Two of these hold the root of a soft gripper finger between them and turn with it as a rocker. Six go into each gripper: 6,000 a year.

Datum: the middle of the finger's root, x toward its back, z toward its tip.
- Root screws, M3: (-9, 0) and (9, 0).
- Hardened pivot pin, 3 m6, on which the pair turns: (3.3, -13.3). It reaches 2.5 mm outward from the plate's inner face.
- M3 screw to the driving link: (-12.2, -12).
- M3 screw tying the pair outside the pivot's post: (9.5, -14).
- The finger is 19 wide. Screws are 28 long under a 5.7 mm head, with 4 mm lock nuts that must be filled.
- A rubber sleeve begins at z = 8.2.
- Load per plate: 59 N from the link, 65 N at the pivot.
- Hands will touch the edges.

Six thousand flat pieces a year pay for a simple die, so this is pierced and blanked from 5052-H32 strip. With no bends and no countersinks it has no left or right, and one blank serves both sides of every finger.

Stock sheet of 1.9 mm suits the hardware. The pivot pin fills it and stands 0.6 mm out, and a 28 mm screw still passes its nut by 28 - 19 - 3.8 - 4 = 1.2 mm. The pivot load is 65 / (3 x 1.9) = 11 MPa.

The outline wraps the five working holes with rounded corners and stops at z = 5.7, 2.5 mm short of the sleeve. Screw holes are 3.2. There are two more of that size between the root screws. A pierced hole is too rough to run on a pin, so the pivot is reamed to 3.07 in a jig, then anodised. Die and tumbler leave the edges round at 0.3 mm.

CAD program (OpenSCAD, mm):

```openscad
// Side plate, lying flat: the brief's z runs along y here, and the thickness rises from z = 0.

$fn = 96;
eps = 0.01;

M3_CLOSE = 3.2;
PIN_RUN = 3.07;  // reamed, then anodised and greased: about 0.05 of play on a dowel pin
ROOT_PITCH = 6;
ROOT_HOLES = 4;
PIVOT_AT = [3.3, -13.3];
LINK_AT = [-12.2, -12];
TIE_AT = [9.5, -14];  // the outer screw; its shank clears the post by 0.3 at full opening
PLATE_T = 1.9;  // stock sheet
PLATE_CORNERS = [  // x, z, radius
    [-14, 5.7, 1], [-18.4, -19.2, 4.7], [-6, -14.8, 6], [2.5, -18.4, 12],
    [10.8, -18.4, 4], [16.6, -9.5, 3], [14, 5.7, 1]
];
PLATE_EDGE_R = 0.3;  // from the die and the tumbler
EDGE_STEPS = 8;
ROOT_AT = [for (k = [0 : ROOT_HOLES - 1]) [(k - (ROOT_HOLES - 1) / 2) * ROOT_PITCH, 0]];

function xy(p) = [p[0], p[1]];
function dir(a) = [cos(a), sin(a)];
function heading(p, q) = atan2(q[1] - p[1], q[0] - p[0]);

// Arc around corner i of a counterclockwise outline, moved inwards by inset.
// The signed radius is negative at an inner corner.
function corner_arc(corners, i, inset) =
    let (
        n = len(corners),
        v = corners[i],
        a = heading(corners[(i + n - 1) % n], v) - 90,
        b = heading(v, corners[(i + 1) % n]) - 90,
        turn = atan2(sin(b - a), cos(b - a)),
        r = sign(turn) * v[2],
        centre = xy(v) - r * (dir(a) + dir(b)) / (1 + dir(a) * dir(b)),
        steps = ceil(abs(turn) / 360 * $fn)
    )
    [for (k = [0 : steps]) centre + (r - inset) * dir(a + turn * k / steps)];

function plate_outline(inset = 0) =
    [for (i = [0 : len(PLATE_CORNERS) - 1])
        for (p = corner_arc(PLATE_CORNERS, i, inset)) p];

// Plate with both face edges rounded, as rings of points from the bottom up
module plate_blank() {
    r = PLATE_EDGE_R;
    levels = [  // inset, height
        for (k = [0 : EDGE_STEPS])
            let (t = 90 * k / EDGE_STEPS) [r * (1 - sin(t)), r * (1 - cos(t))],
        for (k = [EDGE_STEPS : -1 : 0])
            let (t = 90 * k / EDGE_STEPS) [r * (1 - sin(t)), PLATE_T - r * (1 - cos(t))]
    ];
    n = len(plate_outline());
    last = len(levels) - 1;

    polyhedron(
        points = [for (l = levels) for (p = plate_outline(l[0])) [p[0], p[1], l[1]]],
        faces = [
            [for (i = [0 : n - 1]) i],
            [for (i = [n - 1 : -1 : 0]) last * n + i],
            for (j = [0 : last - 1]) for (i = [0 : n - 1])
                [j * n + i, (j + 1) * n + i, (j + 1) * n + (i + 1) % n],
            for (j = [0 : last - 1]) for (i = [0 : n - 1])
                [j * n + i, (j + 1) * n + (i + 1) % n, j * n + (i + 1) % n]
        ],
        convexity = 4
    );
}

module hole(at, d) {
    translate([at[0], at[1], -eps])
        cylinder(d = d, h = PLATE_T + 2 * eps);
}

difference() {
    plate_blank();
    for (at = concat(ROOT_AT, [TIE_AT, LINK_AT]))
        hole(at, M3_CLOSE);
    hole(PIVOT_AT, PIN_RUN);
}
```
